- Closes the rear of a field robot's sheet metal hood against rain, and carries its fittings. 25 a year.
- Datum: ground level at the centre line; y left, z up, depth forward from the panel's outer face.
- Hood: inside faces at y ±198 and z 548; the panel is bonded into it.
- Floor pan: 3.5 mm deep from the outer face, up to z 420, and to z 495 within y ±105, with M5 nuts at y ±170, z 406.
- Display behind: opening 154 x 76 at y 0, z 440.
- Stop button box: centre y -158, z 480, four 3.5 mm screws on a 52 square. Contacts of 29.5 x 38 pass through.
- Beacon bracket: M5 at y 122 and 170, z 526, with a 4 mm cable between them.
- Lid hinges: M4 from above at depth 11, y ±65 and ±105; they hold with 8 N m.
- A hand hits the stop with 40 N.

The panel needs faces to bond to the hood and metal under the hinges. I fold 22 mm flanges forward at the top and both sides of a 2 mm sheet of 5052. The top flange lies under the hood's skin, so the hinge screws clamp both sheets into nuts pressed into the flange.

The side flanges start at z 425. Lower down the floor pan's walls stand in their place, so there the panel is flat and laps over the pan to z 395. It is 0.5 mm short of the hood at each side, a seam for sealant. Sealant must also fill the 5 mm reliefs at the top corners, the 2 mm slots under the side flanges and the 1.5 mm gap to the pan, or rain gets in there.

The laser cuts the openings before folding. The stop's window is 34 x 42 mm, enough for the contacts and hidden by the box. M5 screws into the pan get 6.6 mm holes, because the folds of both pieces stray. The beacon's nuts are pressed in. Four 4 mm spare holes are plugged. Powder coat protects the outside.

CAD program (build123d, mm):

```python
"""Rear panel. x runs forward from the robot's middle, so the outer face (depth 0) lies at x = -390."""

import math
from build123d import *

CLINCH = {3: (4.2, 6.3, 1.5), 4: (5.4, 7.9, 2), 5: (6.4, 8.7, 2)}  # self-clinching nuts: hole, body, height
SHEET = 2
BODY_W = 400
REAR = -390
DECK = 555
SKIRT = 395
GASKET_GAP = 3
RIM_TOP = DECK - SHEET - GASKET_GAP
CORNER_GAP = 0.5
HINGE_X = -368
HINGE_Y = 85
HINGE_HOLES = (11, 20)
TUB_TOP = 420
SKIN_SCREW_Z = 406
SKIN_HOLE = 6.6  # takes up what the bends of floor pan and panel stray
END_SCREW_Y = 170
PANEL_FLANGE = 22
WINDOW = (154, 76)
WINDOW_Z = 440
SPARE_HOLES = (36, 15, 50, 520)  # four plugged holes in the rear panel: pitches, y, z
SPARE_HOLE = 4
STOP_AT = (-158, 480)
STOP_SCREWS = 52
STOP_WINDOW = (34, 42)
BEACON_AT = (-438, 146, 508)
BEACON_BOLTS = (48, 526)
BEACON_CABLE_HOLE = 8
LOW = (Align.CENTER, Align.CENTER, Align.MIN)


def grid(wide, high, x=0, y=0):
    return [(x + a * wide / 2, y + b * high / 2) for a in (1, -1) for b in (1, -1)]


def corners(points):
    """Works a closed list of corners out to (u, v, r), where r is the arc that ends there (anticlockwise above 0).
    A corner's third number is its radius, or its chamfer if below 0."""
    path = []
    for before, here, after in zip([points[-1], *points], points, [*points[1:], points[0]]):
        size = here[2] if len(here) > 2 else 0
        if not size:
            path.append((here[0], here[1], 0))
            continue
        at = Vector(*here[:2])
        back, on = (Vector(*before[:2]) - at).normalized(), (Vector(*after[:2]) - at).normalized()
        reach = -size if size < 0 else size / math.tan(math.acos(back.dot(on)) / 2)
        a, b = at + back * reach, at + on * reach
        path += [(a.X, a.Y, 0), (b.X, b.Y, math.copysign(size, on.cross(back).Z) if size > 0 else 0)]
    return path


def outline(points, plane=Plane.XY):
    """The face inside the corners."""
    path, edges = corners(points), []
    for (u0, v0, _), (u1, v1, r) in zip([path[-1], *path], path):
        a, b = Vector(u0, v0), Vector(u1, v1)
        if r:
            bulge = math.copysign(abs(r) - math.sqrt(r * r - (b - a).length ** 2 / 4), r)
            edges.append(Edge.make_three_point_arc(a, (a + b) / 2 + (b - a).normalized().cross(Vector(0, 0, bulge)), b))
        elif (b - a).length > 1e-6:
            edges.append(Edge.make_line(a, b))
    face = Face(Wire(edges))
    return plane * (face if face.normal_at().Z > 0 else -face)


def other_skin(points, thickness):
    """The corners one thickness to the left of a line of corners."""
    spots = [Vector(*p) for p in points]
    lefts = [Vector(0, 0, 1).cross((b - a).normalized()) for a, b in zip(spots, spots[1:])]
    moved = [p + (a + b) * (thickness / (1 + a.dot(b))) for p, a, b in zip(spots, [lefts[0], *lefts], [*lefts, lefts[-1]])]
    return [(p.X, p.Y) for p in moved]


def skins(points, thickness, radius):
    """Both skins of a bent sheet, with their bend radii; the metal lies to the left of the points."""
    spots = [Vector(*p) for p in points]
    left = [(b - a).cross(c - b).Z > 0 for a, b, c in zip(spots, spots[1:], spots[2:])]
    near = [0, *(radius + thickness * turn for turn in left), 0]
    far = [0, *(radius + thickness * (not turn) for turn in left), 0]
    return [(*p, r) for p, r in zip(points, near)], [(*p, r) for p, r in zip(other_skin(points, thickness), far)]


def folded(points, thickness, radius, plane):
    """Section of a bent sheet."""
    near, far = skins(points, thickness, radius)
    return outline(near + far[::-1], plane)


def discs(places, diameter, plane=Plane.XY):
    """A pattern of round holes."""
    with BuildSketch(plane, mode=Mode.PRIVATE) as shape:
        with Locations(*places):
            Circle(diameter / 2)
    return shape.sketch


def level(z):
    return Plane.XY.offset(z)


def across(x):
    """Upright plane across the robot; its u is y and its v is z."""
    return Plane.YZ.offset(x)


HALF = BODY_W / 2
INSIDE = HALF - SHEET
BEND_OUT = 2 * SHEET  # outside radius of the body's bends
END_HOLES = [(side * END_SCREW_Y, SKIN_SCREW_Z) for side in (1, -1)]
FIXED_LEAF_AT, MOVING_LEAF_AT = ([(HINGE_X + way * HINGE_HOLES[0], side * HINGE_Y + y) for side in (1, -1) for y in (HINGE_HOLES[1], -HINGE_HOLES[1])] for way in (-1, 1))
STOP_SCREW_AT = grid(STOP_SCREWS, STOP_SCREWS, *STOP_AT)
BEACON_BOLT_AT = [(BEACON_AT[1] + side * BEACON_BOLTS[0] / 2, BEACON_BOLTS[1]) for side in (1, -1)]
BEACON_CABLE_AT = [(BEACON_AT[1], BEACON_BOLTS[1])]


def window(x):
    with BuildSketch(across(x), mode=Mode.PRIVATE) as shape:
        with Locations((0, WINDOW_Z)):
            RectangleRounded(*WINDOW, 2)
    return shape.sketch


edge, top = INSIDE - CORNER_GAP, RIM_TOP - SHEET
wing = (TUB_TOP + 5, top - BEND_OUT - 1)
with BuildPart() as panel:
    extrude(folded([(REAR + PANEL_FLANGE, top), (REAR, top), (REAR, SKIRT)], SHEET, SHEET, Plane.XZ), edge - BEND_OUT - 1, both=True)
    extrude(folded([(REAR + PANEL_FLANGE, edge), (REAR, edge), (REAR, -edge), (REAR + PANEL_FLANGE, -edge)], SHEET, SHEET, level(wing[0])), wing[1] - wing[0])
    with Locations((REAR + SHEET / 2, 0, SKIRT)):  # full width below the side flanges
        Box(SHEET, 2 * edge, wing[0] - SHEET - SKIRT, align=LOW)
    extrude(window(REAR), SHEET, mode=Mode.SUBTRACT)
    with BuildSketch(across(REAR)):
        with Locations(STOP_AT):
            RectangleRounded(*STOP_WINDOW, 3)
    extrude(amount=SHEET, mode=Mode.SUBTRACT)
    for places, diameter in ((END_HOLES, SKIN_HOLE), (STOP_SCREW_AT, 3.8), (BEACON_BOLT_AT, CLINCH[5][0]), (BEACON_CABLE_AT, BEACON_CABLE_HOLE), (grid(*SPARE_HOLES), SPARE_HOLE)):
        extrude(discs(places, diameter, across(REAR)), SHEET, mode=Mode.SUBTRACT)
    extrude(discs(FIXED_LEAF_AT, CLINCH[4][0], level(top)), -SHEET, mode=Mode.SUBTRACT)

result = panel.part
```
